We lengthen a robot's forearm by 410 mm with one piece between shaft and wrist. Leave it out, and the wrist must still fit the shaft. Lengths are from the shaft's flange face, forward.

At 0, the shaft has a Ø175.94 spigot, 5 long, and twelve Ø13.5 holes on a 107 radius: threes about the diagonals, 16° apart. At the top of that circle is a radial slot for a Ø8 dowel. At 410, the wrist has a Ø176 recess 6 deep, M12 threads in the same pattern, and a Ø8 dowel at the top.

Two hose rings, one on each side, stand on M8 studs at 25, with their feet 136 from the axis. A 15 mm cable bundle passes through.

The rear joint sees about 2.8 kNm of bending, and peaks of 2.8 kNm in torsion. Outside it gets splashed and rinsed. Volume: 1,500 a year.

Since the wrist must also fit the shaft, this piece copies each neighbour's face: a recess and threads at the rear, a spigot and through holes at the front.

Between them a plain tube is enough. At Ø190 with a 7 mm wall its section modulus is about 178,000 mm³, so 2.8 kNm of bending gives 16 MPa, and the torsion 8 MPa of shear. Ductile iron, cast hollow in sand, needs turning only at the two ends.

The rear end is a Ø264 collar, 50 long. It is deep enough for the blind M12 threads, and its sides carry bosses out to 136 mm for the hose rings' M8 studs. The collar is cored out inside to save weight.

The front flange is Ø240 and 22 thick, with room behind it to bring the screws in from the side. The spigots centre both joints. A dowel at the rear and a radial slot at the front only set the angle.

CAD program (FreeCAD, mm):

```python
"""Forearm extension.

X points forward along the forearm's axis and Z up. The shaft's flange face, the brief's 0, lies at X = 640.
"""

import math
import FreeCAD as App
import Part
from FreeCAD import Vector

PITCH = {6: 1, 8: 1.25, 12: 1.75}
CLEARANCE = {12: 13.5}  # ISO 273, medium
WASHER = {12: (13, 21, 2)}  # hardened washers
LEAD_IN = 0.8
PILOT_PLAY = 0.06
DRILL_POINT = 118
DOWEL = (8, 20)
SLOT_TRAVEL = 2
RIM_BREAK = 0.5
WAYS = {"X": Vector(1, 0, 0), "Y": Vector(0, 1, 0), "Z": Vector(0, 0, 1)}


def polar(r, angle):
    return r * math.cos(math.radians(angle)), r * math.sin(math.radians(angle))


DIAGONALS = (45, 135, 225, 315)
EXTENSION_X = (640, 1050)
TUBE_R = 95
JOINT_R = 120
JOINT_T = 22
SPIGOT_D = 176
SPIGOT = 5
JOINT_SPOTS = [polar(107, group + 16 * k) for group in DIAGONALS for k in (-1, 0, 1)]
JOINT_SCREW = (12, 45)
JOINT_THREAD = math.ceil(JOINT_SCREW[1] - JOINT_T - WASHER[12][2] + 2 * PITCH[12])
COLLAR_R, COLLAR_T, RING_PAD_Y = 132, 50, 136
COLLAR_HOLE_ANGLES = (-37, 37)
EXTENSION_BORE = 166


def outline(corners):
    """A flat face through corners (radius, level), each rounded by its radius."""
    points, edges, ends = [Vector(c[0], 0, c[1]) for c in corners], [], []
    for k, corner in enumerate(corners):
        here, r = points[k], corner[2] if len(corner) > 2 else 0
        if not r:
            ends.append((here,))
            continue
        back = (points[k - 1] - here).normalize()
        on = (points[(k + 1) % len(points)] - here).normalize()
        half = back.getAngle(on) / 2
        middle = (back + on).normalize()
        ends.append((here + back * (r / math.tan(half)), here + middle * (r / math.sin(half) - r), here + on * (r / math.tan(half))))
    for k, corner in enumerate(ends):
        if len(corner) > 1:
            edges.append(Part.Arc(*corner).toShape())
        edges.append(Part.LineSegment(corner[-1], ends[(k + 1) % len(ends)][0]).toShape())
    return Part.Face(Part.Wire(edges))


def revolved(profile, way, at=Vector(0, 0, 0)):
    """Revolves a profile of (radius, level) about the axis through a place; levels count from there, along way."""
    solid = outline(profile).revolve(Vector(0, 0, 0), WAYS["Z"], 360)
    solid.Placement = App.Placement(at, App.Rotation(WAYS["Z"], way))
    return solid


def boss(d, root, top, draft=3):
    """The profile of a round cast boss with draft and a rounded rim."""
    return [(0, root), (d / 2 + abs(top - root) * math.tan(math.radians(draft)), root), (d / 2, top, min(2, abs(top - root) / 2)), (0, top)]


def tap_drill(d):
    return {8: 6.8, 12: 10.2}.get(d, d - PITCH[d])


def point(r):
    """The height of a drill's point."""
    return r / math.tan(math.radians(DRILL_POINT / 2))


def blind(d, depth):
    """The profile of a tapped blind hole, drilled three pitches past its thread."""
    core, floor = tap_drill(d) / 2, depth + 3 * PITCH[d]
    return [(0, 0), (d / 2, 0), (d / 2, depth), (core, depth), (core, floor - point(core)), (0, floor)]


start, end = EXTENSION_X
pilot_r = (SPIGOT_D - PILOT_PLAY) / 2
part = revolved([
    (EXTENSION_BORE / 2, start),
    (COLLAR_R - RIM_BREAK, start),
    (COLLAR_R, start + RIM_BREAK),
    (COLLAR_R, start + COLLAR_T - 4, 8),
    (TUBE_R, start + COLLAR_T + 2, 12),
    # the turned step behind the flange
    (TUBE_R, end - JOINT_T - 5),
    (TUBE_R + 1, end - JOINT_T - 3),
    (TUBE_R + 1, end - JOINT_T),
    # the flange and its spigot
    (JOINT_R - RIM_BREAK, end - JOINT_T),
    (JOINT_R, end - JOINT_T + RIM_BREAK),
    (JOINT_R, end - RIM_BREAK),
    (JOINT_R - RIM_BREAK, end),
    (pilot_r, end),
    (pilot_r, end + SPIGOT - LEAD_IN),
    (pilot_r - LEAD_IN, end + SPIGOT),
    (EXTENSION_BORE / 2, end + SPIGOT),
], WAYS["X"])
part = part.cut(revolved([
    (0, start + 10),
    (80, start + 10),
    (TUBE_R, start + 16, 6),
    (TUBE_R, start + 34, 10),
    (TUBE_R - 7, start + 48, 20),
    (TUBE_R - 7, end - 30, 20),
    (80, end - 10),
    (0, end - 10),
], WAYS["X"]))

collar_middle = Vector(start + COLLAR_T / 2, 0, 0)
stud_ways = [WAYS["Y"], WAYS["Y"] * -1]
part = part.fuse([revolved(boss(32, RING_PAD_Y - 10, RING_PAD_Y), way, collar_middle) for way in stud_ways]).removeSplitter()

# a bored H7 seat with a lead-in
seat_r = SPIGOT_D / 2
part = part.cut(revolved([(0, 0), (seat_r + LEAD_IN, 0), (seat_r, LEAD_IN), (seat_r, SPIGOT + 1), (0, SPIGOT + 1)], WAYS["X"], Vector(start, 0, 0)))

# an H7 slot for the dowel; radial, as the spigot centres the joint
r, depth = DOWEL[0] / 2, DOWEL[1] / 2 + 2
x, low, high = end - depth, 107 - SLOT_TRAVEL, 107 + SLOT_TRAVEL
slot = Part.Wire([
    Part.LineSegment(Vector(x, r, low), Vector(x, r, high)).toShape(),
    Part.Arc(Vector(x, r, high), Vector(x, 0, high + r), Vector(x, -r, high)).toShape(),
    Part.LineSegment(Vector(x, -r, high), Vector(x, -r, low)).toShape(),
    Part.Arc(Vector(x, -r, low), Vector(x, 0, low - r), Vector(x, r, low)).toShape(),
])
holes = [Part.Face(slot).extrude(Vector(depth, 0, 0))]

for y, z in JOINT_SPOTS:
    holes.append(revolved(blind(JOINT_SCREW[0], JOINT_THREAD), WAYS["X"], Vector(start, y, z)))
    holes.append(Part.makeCylinder(CLEARANCE[12] / 2, JOINT_T, Vector(end - JOINT_T, y, z), WAYS["X"]))

for way in stud_ways:
    holes.append(revolved(blind(8, 16), way * -1, collar_middle + way * RING_PAD_Y))

holes.append(revolved([(0, 0), (r, 0), (r, DOWEL[1] / 2), (0, DOWEL[1] / 2 + point(r))], WAYS["X"], Vector(start, 0, 107)))

for angle in COLLAR_HOLE_ANGLES:
    way = Vector(0, *polar(1, angle))
    holes.append(revolved(blind(6, 8), way * -1, collar_middle + way * COLLAR_R))

result = part.cut(holes)
Part.show(result)
```
